A bridge holds two cameras over a measuring stage, and this part is its upright. It stands on a steel foot of 64 x 146 mm and meets the end of a horizontal beam in a plain corner.

What is fixed:
- The beam is 50 mm square tube with a 4 mm wall. Its axis lies 159 mm above the foot's top.
- The outside of the corner must be flush and closed.
- Each upright carries half the bridge and its optics, about 80 N.
- A hand at the focus knobs, 200 mm above the beam's axis, pushes with up to 20 N, front to back. The beam should move by less than 1 µm from bending of the uprights.
- Two per station, 20 a year, indoors.

Stiffness decides here, since 80 N is nothing for a steel upright. I take the beam's own section, 50 x 50 x 4 mm S235 tube, so the walls meet all round the joint and one stock length serves both pieces.

Each leg takes 10 N at the beam, 159 mm up, and the moment of 10 N x 200 mm from the knobs. FL³/3EI + ML²/2EI gives 0.26 + 0.48 = 0.7 µm. That is under the limit without ribs or gussets.

The top is sawn at 45°, which closes the corner without a cap. The outer side is 184 mm long and the inner one 134 mm. The foot end is sawn square and stands flat for its weld. There are no holes. The leg needs only two saw cuts, and is powder coated with the finished bridge.

CAD program (FreeCAD, mm):

```python
"""Bridge leg, drawn lying along x: the foot end is at x = 0, and the corner's outer side faces up (+z)."""

import FreeCAD as App
import Part
from FreeCAD import Vector

TUBE = 50
TUBE_R = 5
WALL = 4
BRIDGE_H = 196
FOOT_T = 12


def rounded_bar(start, end, w, r):
    """Square bar along x, centred on the axis, with its long edges rounded."""
    bar = Part.makeBox(end - start, w, w, Vector(start, -w / 2, -w / 2))
    long_edges = [e for e in bar.Edges if e.BoundBox.XLength > (end - start) / 2]
    return bar.makeFillet(r, long_edges)


def box_tube(start, end, w=TUBE, wall=WALL, r=TUBE_R):
    outer = rounded_bar(start, end, w, r)
    inner = rounded_bar(start, end, w - 2 * wall, r - wall)
    return outer.cut(inner)


BEAM_Z = BRIDGE_H - TUBE / 2


def mitre(tube, x, side):
    """Cuts a bridge tube's end at 45 degrees through x on its axis; the top stays long."""
    corners = [
        Vector(x - side * TUBE, -TUBE, -TUBE),
        Vector(x + side * TUBE, -TUBE, -TUBE),
        Vector(x + side * TUBE, -TUBE, TUBE),
    ]
    profile = Part.Face(Part.makePolygon(corners + corners[:1]))
    return tube.cut(profile.extrude(Vector(0, 2 * TUBE, 0)))


def make_bridge_leg():
    # The tube starts out FOOT_T too long, so the mitre cuts its whole end
    tube = box_tube(0, BRIDGE_H)
    return mitre(tube, BEAM_Z - FOOT_T, 1)


result = make_bridge_leg()
Part.show(result)
```
